Three of these stand between the magnet and the fixed plate of a small spring-applied brake, at radius 23.1. Each is clamped by an M2 screw that runs through it from the plate into the magnet.

Between plate and magnet lie a friction disc, 4.00 thick, and an armature, 2.80 thick, and 0.20 must remain as the working gap. The armature slides along the spacers in notches 4.25 wide, and its torque of up to 0.95 N m pushes sideways on them. The brake sits in a sealed housing. 360,000 a year.

Length is what matters: 4.00 + 2.80 + 0.20 = 7.00. Any error goes straight into the gap, so both ends are ground, to within 0.01.

The outside is 4.0, which leaves 0.125 a side in the notches: free to slide, with little rattle. A 2.2 bore passes the M2 screw and leaves a wall of 0.9. If a single spacer caught all the torque it would feel 0.95 / 0.0231 = 41 N, or under 4 MPa against the armature's edge.

A plain sleeve in these numbers is a cold-heading job. Soft C10C wire is extruded backward into a cup and pierced, which wastes far less steel than drilling it from bar. Zinc plating keeps the sliding surface from rusting. It is done before the ends are ground: 0.005 to 0.008 of zinc on each end would add 0.010 to 0.016 to the length, and use up the 0.01 or overrun it. The ends stay bare, but they are clamped and nothing slides on them.

CAD program (CadQuery, mm):

```python
"""Brake spacer."""

import cadquery as cq

BRAKE_GAP = 0.2
ARMATURE_T = 2.8
DISC_T = 4
SPACER_D = 4
SPACER_L = BRAKE_GAP + ARMATURE_T + DISC_T
CLEARANCE = {2: 2.2, 2.5: 2.8, 3: 3.4}

bore = CLEARANCE[2]
outside = SPACER_D
length = SPACER_L

result = cq.Workplane("XY").circle(outside / 2).circle(bore / 2).extrude(length)
```
